A prosthetic foot has a metal sole plate and an ankle bracket. It needs a body around them that fills a low shoe. Datum: the ground under the ankle, x forward.

- The plate's top is 12 mm up. It slopes from x = 6 to 18 mm up at x = 0, and stays there to the heel at x = -59.
- The plate, with the rubber band round its heel, is 62 mm wide there and 84 mm at the ball. The shell may not overhang it.
- Tapping screws, 2.9 mm, stand 6.5 mm out of the plate at x = -24, y = ±22 and at x = 72, y = ±29.
- The bracket is lowered in last. Its base spans x = -20 to 28 and is 28 mm wide. From 55 to 61 mm up it is 36 mm wide, x = -15 to 15; higher up it reaches back to x = -40.
- The shank swings above, down to 65 mm. A sensor cap on its left side, y = 22 to 33, swings down to 63.2 mm.
- The toe cover swings back to x = 106.
- It carries shoe pressure only, in sweat and rain. Five needed yearly.

Nothing here carries the wearer, and the form is curved all over, so the shell is printed in PA12 with a 3 mm wall. It needs no mould, and its open underside and front let the powder out.

Height and length follow from what moves. The roof ends 62 mm up, 3 mm under the swinging shank and 1.2 mm under its sensor cap. That is little, but more than a print's usual error of some 0.3 mm. The front ends at x = 105, short of the toe cover's path.

The bracket comes in from above, so the roof has a stepped opening. One part, 54 × 30 mm, passes the base. The other, 36 × 38 mm, passes the wider head with 1 mm on each side.

Four 8 mm columns over the plate's screws have 2.3 mm pilot holes, 7.5 mm deep. The sides draw in a little above the heel. Seam lines are 0.8 mm grooves, which leave 2.2 mm of wall. On top of the sloping instep both are measured straight down, so the wall itself thins to 2.5 mm there, and to about 1.9 mm under a seam.

CAD program (CadQuery, mm):

```python
"""Foot shell."""

import math
import cadquery as cq

SIDES = (-1, 1)
SOLE_SIDE = [(-59, 31, 30), (5, 31, 200), (104, 45, 200), (197, 25, 29)]  # the sole is symmetric
PLATE_TOP, HEEL_TOP = 12, 18
HEEL_STEP = 0
SHELL_WALL = 3
SHELL_TOP = 62
SHELL_FRONT = 105
SHELL_RIM = 4
RIM_RISE = 1
SHELL_OPENINGS = [(-24, 30, -15, 15), (-19, 17, -19, 19)]
INSTEP = [(-64, 32, 112, 2.2), (-43, 32, 112, 2.2), (-22, 32, 110, 2.2), (-1, 33, 98, 2.2), (20, 35, 80, 2.2),
          (41, 37, 63, 2.3), (62, 40, 51, 2.5), (83, 43, 42, 2.8), (104, 45, 38, 3), (125, 45, 37, 3)]
HEEL_WAIST = [(2, 0), (18, 0), (34, 1.6), (50, 2), (66, 1.4)]  # height, and how far the shell stands in from the sole
SEAM_WIDTH = 1.2
SEAM_DEPTH = 0.8
FOOT_SEAMS = [[(-27, 61), (-26, 43), (-31, 16)], [(-60, 16), (-44, 28), (-26, 35), (-2, 36), (26, 33), (59, 24), (85, 20), (100, 20)],
              [(-8, 61), (13, 48), (33, 39), (60, 31), (84, 28), (100, 28)], [(59, 24), (39, 10)], [(-28.4, 26), (-13, 17)],
              [(-54, 16), (-41, 21), (-28.6, 25)], [(90, 19.8), (86, 10)], [(97, 28), (97, 45)]]
FOOT_APRON = [[(97, s * 13), (72, s * 9), (46, s * 4)] for s in SIDES]
BOSS_D, TAPPING_PILOT, SHELL_SCREW_SEAT, SHELL_SCREW_LENGTH = 8, 2.3, 3, 9.5
SHELL_SCREWS = [(-24, -22, HEEL_TOP), (-24, 22, HEEL_TOP), (72, -29, PLATE_TOP), (72, 29, PLATE_TOP)]


def sole(z, inset=0):
    """The foot's outline at a height."""
    corners = [(x, -y, radius) for x, y, radius in SOLE_SIDE] + SOLE_SIDE[::-1]
    arcs = []
    for before, corner, after in zip(corners[-1:] + corners[:-1], corners, corners[1:] + corners[:1]):
        at, radius = cq.Vector(corner[:2]), corner[2]
        back, on = (cq.Vector(before[:2]) - at).normalized(), (cq.Vector(after[:2]) - at).normalized()
        run = radius / math.tan(math.acos(back.dot(on)) / 2)
        middle = at + (back + on).normalized() * (math.hypot(run, radius) - radius)
        arcs.append((at + back * run, middle, at + on * run))
    outline = cq.Workplane("XY").moveTo(arcs[-1][2].x, arcs[-1][2].y)
    for start, middle, end in arcs:
        outline = outline.lineTo(start.x, start.y).threePointArc((middle.x, middle.y), (end.x, end.y))
    wire = outline.close().val()
    if inset:
        wire = wire.offset2D(-inset)[0]
    return wire.moved(cq.Location((0, 0, z)))


def arch(x, half, height, fullness, grow=0):
    """A section across the foot, which stands on z = 0."""
    turns = [math.radians(a) for a in range(0, 181, 15)]
    reach = [(abs(math.cos(t)) ** fullness + math.sin(t) ** fullness) ** (-1 / fullness) for t in turns]
    points = [((half + grow) * r * math.cos(t), (height + grow) * r * math.sin(t)) for t, r in zip(turns, reach)]
    return cq.Workplane("YZ", origin=(x, 0, 0)).spline(points, parameters=turns).close()


def form(inset=0):
    """The foot's form below the instep and within the heel's waist."""
    return cq.Workplane(obj=cq.Solid.makeLoft([arch(*row, -inset).val() for row in INSTEP]))


def waisted(inset=0):
    """The sole's outline, carried up the foot."""
    return cq.Workplane(obj=cq.Solid.makeLoft([sole(z, waist + inset) for z, waist in HEEL_WAIST]))


def instep(inset):
    """The foot's form, set in from its skin."""
    below = cq.Workplane("XY").box(400, 200, SHELL_TOP - inset, centered=(True, True, False))
    return form(inset).intersect(waisted(inset)).intersect(below)


def seams(lines, core, plane="XZ"):
    """What a shell's seams take away: thin walls through the foot, outside a core."""
    steps = [i / 32 for i in range(33)]
    walls = []
    for line in lines:
        path = cq.Edge.makeSpline([cq.Vector(point) for point in line])
        right, left = [
            [(p.x - t.y * s * SEAM_WIDTH / 2, p.y + t.x * s * SEAM_WIDTH / 2) for p, t in zip(path.positions(steps), path.tangents(steps))]
            for s in SIDES
        ]
        wall = (
            cq.Workplane(plane)
            .workplane(offset=-60)
            .spline(right)
            .lineTo(*left[-1])
            .spline(left[::-1])
            .close()
            .extrude(120)
        )
        walls.append(wall.cut(core))
    return walls


flank = [(-70, HEEL_TOP), (HEEL_STEP, HEEL_TOP), (HEEL_STEP + HEEL_TOP - PLATE_TOP, PLATE_TOP), (SHELL_FRONT, PLATE_TOP), (SHELL_FRONT, SHELL_TOP), (-70, SHELL_TOP)]
core = instep(SEAM_DEPTH)

# columns over the screws that hold the shell
bosses = (
    cq.Workplane("XY", origin=(0, 0, -1))
    .pushPoints([(x, y) for x, y, z in SHELL_SCREWS])
    .circle(BOSS_D / 2)
    .extrude(SHELL_TOP + 10)
)
room = instep(SHELL_WALL).cut(bosses)

rim = arch(SHELL_FRONT - SHELL_RIM, *INSTEP[-2][1:], RIM_RISE).extrude(2 * SHELL_RIM)  # the rim of the open front
shell = (
    form()
    .union(rim)
    .intersect(waisted())
    .intersect(cq.Workplane("XZ", origin=(0, 60, 0)).polyline(flank).close().extrude(120))
)
for seam in [*seams(FOOT_SEAMS, core), *seams(FOOT_APRON, core, "XY")]:
    shell = shell.cut(seam)
shell = shell.cut(room)
for x0, x1, y0, y1 in SHELL_OPENINGS:
    opening = (
        cq.Workplane("XY", origin=(x0, y0, HEEL_TOP))
        .box(x1 - x0, y1 - y0, SHELL_TOP, centered=False)
        .edges("|Z")
        .fillet(1)
    )
    shell = shell.cut(opening)
for screw in SHELL_SCREWS:
    pilot = cq.Workplane("XY", origin=screw).circle(TAPPING_PILOT / 2).extrude(SHELL_SCREW_LENGTH - SHELL_SCREW_SEAT + 1)
    shell = shell.cut(pilot)

result = shell
```
